Housing of an air gripper with three radial jaws. Millimetres; z from the rear face, R from the axis; jaws at 0°, 120°, 240°.
- Robot: spigot 30 × 2; M4 screws from the front or M5 from behind, R24, at 60°, 180°, 300°; dowel 3 at R18, 180°.
- Rear cover: 28 at z 5.2–6.7, 26 to z 12.7; ring DIN 472-28.
- Piston: 25, seal z 23.7–30.
- Rod cover: 25 at z 36–37.3, 22 to z 41.8; ring JV 25.
- Rod collar: 17, z 40.8–55.2.
- Levers: 5 thick, hub 8.5, arms 9 inward, 10 forward, ±20.5°; pin 4.5 × 13.8 at R16, z 48.
- Guides: 25 wide, R6.5–35, base z 61, 7 N m; M3 from behind at R16.5 and R30.5, ±9.7; pin 3 at R30.5.
- Star plate: z 63.5, spigot 11 × 5.2; M3 at R17.5, between jaws.
- Two M5 ports, two 4 mm switches.
- 10.5 bar proof; 500 yearly.

Cylinder, lever pivots and guide seats must share one axis, so I make them in one piece of 6061-T6. It is turned and bored from bar, milled from both ends, drilled and slotted from the sides, and anodised; 500 a year doesn't pay for a casting tool.

The bore narrows from the rear, 28, 26, 25, 22 mm, with tapered lead-ins, so the seals go in uncut. Three lobes 29 mm wide carry the guides. The recesses between them are 22.5 mm deep, which lets M4 screws reach the robot plate from the front.

Flats 21.5 mm from the axis carry the ports and switch grooves. Between an inner guide screw's counterbore and the front ring's groove 3.0 mm of wall is left: 1.05 × 13.1 / 3.0 = 4.6 MPa at proof pressure.

Each lever has a slot 5.4 mm wide. Its pin slides through the near wall, is tight in the far one and stops on a shoulder. The guide's inner screws cross the pin hole and shut it in.

CAD program (FreeCAD, mm):

```python
"""Body. Cylinder and three-lobed head in one piece."""

import FreeCAD as App
import Part
from FreeCAD import Vector
from math import cos, radians, sin, sqrt, tan

LOBES = (0, 120, 240)
VALLEYS = (60, 180, 300)
EDGE = 0.3  # broken edges
LEAD = 0.5  # lead-in chamfers
SEAL_LEAD, SEAL_FLARE = 1, 0.35  # length and rise of a 20 degree lead-in for a seal
BODY_D, HEAD_D, CORE_D = 57, 76, 40
LOBE_W, VALLEY_FILLET = 29, 5.5
FLAT_R, FLAT_Z = 21.5, 40
RECESS_Z, LOBE_Z, SEAT_Z, FRONT_Z = 41, 50.5, 61, 63.5
MOUNT_R, MOUNT_DRILL = 24, 4.2  # passes an M4 bolt from the front
MOUNT_THREAD, MOUNT_DEPTH = 5, 10  # M5 from the rear
DOWEL_D, DOWEL_R, DOWEL_DEPTH = 3, 18, 5  # H7, for an ISO 2338 pin in the robot's adapter
OPEN_PORT_Z = 16
CLOSE_PORT_Z = 33.3  # leaves room beside the step for a fitting of 10 across flats
PORT_THREAD, PORT_DRILL, PORT_SEAT_D, PORT_SEAT, PORT_SINK = 5, 4.2, 8.5, 0.3, 0.2  # M5 x 0.8 air port with a gasket seat
PORT_DEPTH, PORT_DRILLED, AIRWAY_D = 5.5, 7, 1.5
SWITCH_D, SWITCH_R, SWITCH_MOUTH, SWITCH_Z = 4.2, 19, 3, 37  # takes a 4 mm round cylinder switch
REGISTER_D, REGISTER_Z = 30, 2.5  # H8, centres the gripper on the spigot of the robot's adapter
REAR_D, REAR_Z = 28, 6.7  # takes the rear cover's flange
CLIP_Z = 3.9
CLIP_GROOVE_D = 29.4
CLIP_GROOVE_W = 1.3
MOUTH_D, MOUTH_Z = 26, 17  # seat of the rear cover's seal; the rear airway opens into it
BORE_D, BORE_Z = 25, 37.3
FRONT_CLIP_Z, FRONT_CLIP_GROOVE_D = 34.7, 26.2  # inverted ring JV 25 x 1.2
NOSE_D, NOSE_SEAT_Z = 22, 44.5  # seat of the rod cover
ROOM_D, ROOM_Z = 20, 56  # room for the rod's collar
PILOT_D = 11  # centres the star plate
PIVOT_R, PIVOT_Z, PIVOT_D = 16, 48, 4.5
PIVOT_STOP_D = 4  # the far end of each pivot hole, whose shoulder stops the pin
PIVOT_L = 13.8
PIVOT_PRESS = 0.02
HUB_D = 8.5
SLOT_W, SLOT_R, SEAT_GAP = 5.4, 23.5, 0.15  # a lever rests on its slot's floor and at the root of the rod's groove to be pinned
SLOT_Z = PIVOT_Z - HUB_D / 2 - SEAT_GAP
GUIDE_W = 25
OUTER_SCREW_R, INNER_SCREW_R, GUIDE_SCREW_Y = 30.5, 16.5, 9.7  # four M3 from behind; the inner two also shut the pivot pin in
INNER_SCREW_L = 30
GUIDE_ENGAGED = 4
GUIDE_PIN_D = 3
GUIDE_PIN_DEPTH = 5
GUIDE_PIN_PRESS = 0.02
STAR_SCREW_R = 17.5
STAR_TAPPED, STAR_DRILLED = 7.8, 8.7
SCREW_D = 3
SCREW_L = 10
SCREW_DRILL, SCREW_CLEAR, SCREW_SINK_D = 2.5, 3.4, 6
GUIDE_SCREWS = ((OUTER_SCREW_R, SCREW_L), (INNER_SCREW_R, INNER_SCREW_L))
ORIGIN, X, Y, Z = Vector(0, 0, 0), Vector(1, 0, 0), Vector(0, 1, 0), Vector(0, 0, 1)


def polar(r, angle, across=0):
    """The point r out along the angle, and across to its left."""
    a = radians(angle)
    return Vector(r * cos(a) - across * sin(a), r * sin(a) + across * cos(a), 0)


def around(shape, angles):
    """Copies of the shape, turned about Z."""
    return [shape.rotated(ORIGIN, Z, angle) for angle in angles]


def half_section(*corners):
    """Half of a turned section, from (diameter, height) corners."""
    points = [Vector(d / 2, 0, z) for d, z in corners]
    return Part.Face(Part.makePolygon(points + points[:1]))


def blind_hole(d, depth, drill=None, drilled=None, edge=0):
    """Corners of a hole that goes down from height 0 and ends in a 118 degree point; tapped or reamed, if it has a drill."""
    drill, drilled = drill or d, drilled or depth
    point = drill / 2 / tan(radians(59))
    mouth = [(d + 2 * edge, 0), (d, -edge)] if edge else [(d, 0)]
    step = [(drill, -depth), (drill, -drilled)] if drilled > depth else []
    return [(0, 0), *mouth, (d, -depth), *step, (0, -drilled - point)]


def turned(*corners):
    """The solid of a half section turned about Z."""
    return half_section(*corners).revolve(ORIGIN, Z, 360)


def slot_outline(start, end, width):
    """A slot along X, between the centres of its round ends."""
    r = width / 2
    return Part.Face(Part.Wire([
        Part.makeLine(Vector(start, -r, 0), Vector(end, -r, 0)),
        Part.Arc(Vector(end, -r, 0), Vector(end + r, 0, 0), Vector(end, r, 0)).toShape(),
        Part.makeLine(Vector(end, r, 0), Vector(start, r, 0)),
        Part.Arc(Vector(start, r, 0), Vector(start - r, 0, 0), Vector(start, -r, 0)).toShape(),
    ]))


def valley_outline():
    """The room between two lobes, about +X: two flanks that blend into the core."""
    centre_d, across = CORE_D / 2 + VALLEY_FILLET, LOBE_W / 2 + VALLEY_FILLET
    along = sqrt(centre_d ** 2 - across ** 2)
    centre = polar(along, 60, -across)
    on_core = centre * (CORE_D / 2 / centre_d)
    on_flank, outside = polar(along, 60, -LOBE_W / 2), polar(HEAD_D, 60, -LOBE_W / 2)
    towards = (on_flank - centre) + (on_core - centre)
    on_fillet = centre + towards * (VALLEY_FILLET / towards.Length)
    core_2, flank_2, outside_2, fillet_2 = [Vector(p.x, -p.y, 0) for p in (on_core, on_flank, outside, on_fillet)]
    flanks = Part.makePolygon([flank_2, outside_2, Vector(HEAD_D, 0, 0), outside, on_flank])
    return Part.Face(Part.Wire(flanks.Edges + [
        Part.Arc(on_flank, on_fillet, on_core).toShape(),
        Part.Arc(on_core, Vector(CORE_D / 2, 0, 0), core_2).toShape(),
        Part.Arc(core_2, fillet_2, flank_2).toShape(),
    ]))


def body_outside():
    return [(BODY_D - 2 * LEAD, 0), (BODY_D, LEAD), (BODY_D, LOBE_Z), (HEAD_D - 2 * LEAD, LOBE_Z), (HEAD_D, LOBE_Z + LEAD),
            (HEAD_D, FRONT_Z - EDGE), (HEAD_D - 2 * EDGE, FRONT_Z)]


def body_bore():
    return [(REGISTER_D + 2 * EDGE, 0), (REGISTER_D, EDGE), (REGISTER_D, REGISTER_Z), (REAR_D + 2 * EDGE, REGISTER_Z), (REAR_D, REGISTER_Z + EDGE),
            (REAR_D, REAR_Z), (MOUTH_D + 2 * SEAL_FLARE, REAR_Z), (MOUTH_D, REAR_Z + SEAL_LEAD),
            (MOUTH_D, MOUTH_Z), (BORE_D, MOUTH_Z + SEAL_LEAD * (MOUTH_D - BORE_D) / 2 / SEAL_FLARE),
            (BORE_D, BORE_Z), (NOSE_D + 2 * SEAL_FLARE, BORE_Z), (NOSE_D, BORE_Z + SEAL_LEAD), (NOSE_D, NOSE_SEAT_Z), (ROOM_D, NOSE_SEAT_Z + 1)]


def guide_screw_places(radius):
    return [polar(radius, angle, side * GUIDE_SCREW_Y) for angle in LOBES for side in (1, -1)]


def head_z(length):
    """Where the head of a guide's screw bears."""
    return SEAT_Z + GUIDE_ENGAGED - length


star_thread = turned(*blind_hole(SCREW_D, STAR_TAPPED, SCREW_DRILL, STAR_DRILLED))
dowel_hole = turned(*blind_hole(DOWEL_D, DOWEL_DEPTH, DOWEL_D - 0.2, DOWEL_DEPTH + 1, EDGE))
guide_pin_hole = turned(*blind_hole(GUIDE_PIN_D - GUIDE_PIN_PRESS, GUIDE_PIN_DEPTH, GUIDE_PIN_D - 0.2, GUIDE_PIN_DEPTH + 1, EDGE))
pivot_hole = turned((0, 1), (PIVOT_D + 2 * EDGE + 1, 1), (PIVOT_D + 2 * EDGE + 1, 0.5), (PIVOT_D, -EDGE), (PIVOT_D, -LOBE_W / 2),
                    (PIVOT_D - PIVOT_PRESS, -LOBE_W / 2), (PIVOT_D - PIVOT_PRESS, -(LOBE_W + PIVOT_L) / 2),
                    (PIVOT_STOP_D, -(LOBE_W + PIVOT_L) / 2), (PIVOT_STOP_D, -LOBE_W - 1), (0, -LOBE_W - 1))
switch_hole = turned(*blind_hole(SWITCH_D, SWITCH_Z))
mount_hole = turned((0, 0), (MOUNT_THREAD, 0), (MOUNT_THREAD, MOUNT_DEPTH), (MOUNT_DRILL, MOUNT_DEPTH),
                    (MOUNT_DRILL, RECESS_Z - EDGE), (MOUNT_DRILL + 2 * EDGE, RECESS_Z), (0, RECESS_Z))
airway_l = FLAT_R - BORE_D / 2 + 1
port = turned((0, 0), (PORT_SEAT_D, 0), (PORT_SEAT_D, -PORT_SEAT), (PORT_THREAD + 2 * PORT_SINK, -PORT_SEAT),
              (PORT_THREAD, -PORT_SEAT - PORT_SINK), (PORT_THREAD, -PORT_DEPTH), (PORT_DRILL, -PORT_DEPTH),
              (PORT_DRILL, -PORT_DRILLED), (AIRWAY_D, -PORT_DRILLED), (AIRWAY_D, -airway_l), (0, -airway_l))

# the outside's seam lies at 35 degrees, where the flats and recesses clear it from the chamfers
body = turned((0, 0), *body_outside(), (0, FRONT_Z)).rotated(ORIGIN, Z, 35)
body = body.cut(turned((0, 0), *body_bore(), (ROOM_D, ROOM_Z), (PILOT_D, ROOM_Z), (PILOT_D, FRONT_Z), (0, FRONT_Z)))
body = body.cut(Part.makeCylinder(CLIP_GROOVE_D / 2, CLIP_GROOVE_W, Vector(0, 0, CLIP_Z)))
body = body.cut(Part.makeCylinder(FRONT_CLIP_GROOVE_D / 2, CLIP_GROOVE_W, Vector(0, 0, FRONT_CLIP_Z)))

# recesses between the lobes
valley = valley_outline().translated(Vector(0, 0, RECESS_Z)).extrude(Vector(0, 0, FRONT_Z))
body = body.cut(around(valley, VALLEYS))

# a flat behind each lobe
flat = Part.makeBox(BODY_D, BODY_D, FLAT_Z, Vector(FLAT_R, -BODY_D / 2, 0))
body = body.cut(around(flat, LOBES))

# guide seats
seat = Part.makeBox(HEAD_D, GUIDE_W, FRONT_Z, Vector(0, -GUIDE_W / 2, SEAT_Z))
body = body.cut(around(seat, LOBES)).removeSplitter()
body = body.cut(Part.makeCone(PILOT_D / 2, PILOT_D / 2 + EDGE, EDGE, Vector(0, 0, SEAT_Z - EDGE)))

# lever slots
slot = slot_outline(0, SLOT_R, SLOT_W).translated(Vector(0, 0, SLOT_Z)).extrude(Vector(0, 0, FRONT_Z))
body = body.cut(around(slot, LOBES))

# pivot holes
pivot = pivot_hole.rotated(ORIGIN, X, 90).translated(Vector(PIVOT_R, -LOBE_W / 2, PIVOT_Z))
body = body.cut(around(pivot, LOBES))

# holes for the guides' screws and pins, and for the star plate's screws
for radius, length in GUIDE_SCREWS:
    screw_hole = turned((0, -FRONT_Z), (SCREW_SINK_D, -FRONT_Z), (SCREW_SINK_D, 0), (SCREW_CLEAR, 0), (SCREW_CLEAR, length), (0, length))
    body = body.cut([screw_hole.translated(place + Vector(0, 0, head_z(length))) for place in guide_screw_places(radius)])
body = body.cut(around(guide_pin_hole.translated(Vector(OUTER_SCREW_R, 0, SEAT_Z)), LOBES))
body = body.cut(around(star_thread.translated(Vector(STAR_SCREW_R, 0, FRONT_Z)), VALLEYS))

# mounting holes and dowel hole
body = body.cut(around(mount_hole.translated(Vector(MOUNT_R, 0, 0)), VALLEYS))
body = body.cut(dowel_hole.rotated(ORIGIN, X, 180).translated(Vector(-DOWEL_R, 0, 0)))

# air ports
for z in (OPEN_PORT_Z, CLOSE_PORT_Z):
    body = body.cut(port.rotated(ORIGIN, Y, 90).translated(Vector(FLAT_R, 0, z)))
body = body.removeSplitter()

# switch grooves in the flats at 120 and 240 degrees
for angle in LOBES[1:]:
    body = body.cut(switch_hole.rotated(ORIGIN, X, 180).translated(polar(SWITCH_R, angle)))
mouth_end = SWITCH_Z - SWITCH_MOUTH / 2
mouth = slot_outline(-mouth_end, mouth_end, SWITCH_MOUTH).rotated(ORIGIN, Y, -90)
mouth = mouth.translated(Vector(SWITCH_R, 0, 0)).extrude(Vector(SWITCH_D, 0, 0))
for groove in around(mouth, LOBES[1:]):
    body = body.cut(groove)

result = body
Part.show(result)
```
